In a jointed arm support, this vertical shaft joins a link to the part above it and lets the two swing freely by hand. The lower link's boss is 24 mm high and holds two full-complement needle bearings of 12 mm bore, which run directly on the shaft, with a 1 mm thrust washer (12.2 × 22 mm) on each face; 0.2 mm of end play is wanted. Above the upper washer, the next part offers an 11.97 mm bore, 12 mm deep, in aluminium, closed by a 15 mm washer and an M5 screw. The joint carries 26 N m of bending, and 240 shafts are needed a year.

Needles that run straight on the shaft need a hard, ground surface, so this is bearing steel 100Cr6, turned, hardened and ground. Boss and washers stack to 26 mm; a journal of 26.2 mm under the head gives the end play.

The shaft is held at one end only, and the bending is greatest where it enters the bore. I therefore keep 12 mm right through instead of stepping it down there: 26 N m on the 167 mm³ that the screw's drilling leaves is 156 MPa. The same ground diameter presses into the 11.97 mm bore with 0.03 mm of interference.

A head of 20 × 2 mm carries the lower washer. A 0.5 mm radius relief under it lets the grinding wheel run out, and it sits at the free end, where there is no bending. The other end has a lead-in of 0.5 mm and an M5 thread 10 mm deep.

The part in CadQuery (millimetres):

```python
"""Swivel shaft."""

import cadquery as cq

LINK_H = 24
NEEDLE_BORE = 12
THRUST_T = 1
END_PLAY = 0.2
JOURNAL_L = LINK_H + 2 * THRUST_T + END_PLAY
SHAFT_HEAD_D = 20
SHAFT_HEAD_T = 2
SEAT_L = 12
RELIEF_W = 1
LEAD = 0.5
END_TAP, END_DRILL = 10, 13  # M5 in each shaft's end

head, r = SHAFT_HEAD_D / 2, NEEDLE_BORE / 2
end = JOURNAL_L + SEAT_L

# A headed shaft, from under its head toward +z: the needle bearings' journal, then the seat.
shaft = (
    cq.Workplane("XZ")
    .moveTo(0, -SHAFT_HEAD_T)
    .lineTo(head - LEAD, -SHAFT_HEAD_T)
    .lineTo(head, LEAD - SHAFT_HEAD_T)
    .lineTo(head, 0)
    .lineTo(r, 0)
    .threePointArc((r - RELIEF_W / 2, RELIEF_W / 2), (r, RELIEF_W))  # a round grinding relief under the head
    .lineTo(r, end - LEAD)  # overhung, so of one diameter
    .lineTo(r - LEAD, end)
    .lineTo(0, end)
    .close()
    .revolve(360, (0, 0), (0, 1))
)

shaft = (
    shaft
    .faces(">Z").workplane(origin=(0, 0, end)).hole(5, END_TAP)  # M5
    .faces(">Z").workplane(origin=(0, 0, end)).hole(4.2, END_DRILL)
)

result = shaft
```
